- Outer skin of the open frame that carries a satellite's folding solar wing. Two skins are bonded to a 12 mm core, which will follow this outline.
- Coordinates: x out along the wing from the vehicle's centre line, y along the chord from its middle.
- Root: a hinge leaf 108 long in y, on the line x = 330, with M6 screws at (357, ±38).
- Outer edge: x = 748. Two hinges at y = ±308 have tongues 44 wide, which reach 16 mm in between the skins. The first panel beyond is 800 mm along the chord.
- The vehicle's body sweeps past as the wing turns. Up to x = 448 only y = ±54 is free; from there the limit widens in a straight line to ±400 at x = 728.
- Load: 25 N·m of drive torque about x. Four panels weigh 11 kg, weightless when open.
- Vacuum and sun. 48 a year.

Torque has to spread from a 108 mm root to an 800 mm edge round a body that is in the way. A solid boom therefore runs the whole length at y = ±54, and a pair of struts leaves it only at x = 460, inside the widening limit.

The struts are 16 mm wide and end at the corners of the outer edge. A 12 mm brace from the boom's outer end meets each strut near its middle and about halves its free length. Along the edge a 24 mm bar covers the hinge tongues, which reach in 16 mm, so they are bonded over their whole depth.

With 12 mm between the skins, 0.5 mm of aluminium 5052-H32 sheet is enough for weightless panels. The laser cuts the outline, the openings between the struts and the two 6.6 mm screw holes in one pass. Outline and holes are symmetrical about the chord's middle, so the same skin serves front and back.

The part in OpenSCAD (millimetres):

```openscad
// Yoke face.

$fn = 96;

SIDES = [1, -1];  // either way along the chord from its middle
CLEAR = 6.6;  // M6 clearance holes
CHORD = 800;
FIRST_FOLD = 756;
FOLD_GAP = 16;
FACE_T = 0.5;
BOOM_HALF = 54;
STRUT_W = 16;
BRACE_W = 12;
STRUT_ROOT = 460;
YOKE_BAR = 24;
ROOT_X = 330;
ROOT_BOLTS = [27, 76];

edge = FIRST_FOLD - FOLD_GAP / 2;
tip = CHORD / 2 - STRUT_W / 2;
corner = [edge - STRUT_W / 2, tip];
root = [STRUT_ROOT, BOOM_HALF - STRUT_W / 2];
knee = corner + (root - corner) * 0.47;
heel = [edge - YOKE_BAR / 2, BOOM_HALF];

module slot(a, b, w) {
    hull()
        for (p = [a, b])
            translate(p) circle(d = w);
}

module half_yoke() {
    slot(root, corner, STRUT_W);
    slot(heel, knee, BRACE_W);
    polygon([
        [edge, 0],
        [edge, tip],
        [edge - YOKE_BAR, tip - YOKE_BAR],
        [edge - YOKE_BAR, BOOM_HALF],
        [ROOT_X + 1, BOOM_HALF],
        [ROOT_X + 1, 0]
    ]);
}

linear_extrude(FACE_T)
    difference() {
        union() {
            half_yoke();
            mirror([0, 1]) half_yoke();
        }
        for (s = SIDES)
            translate([ROOT_X + ROOT_BOLTS[0], s * ROOT_BOLTS[1] / 2])
                circle(d = CLEAR);
    }
```
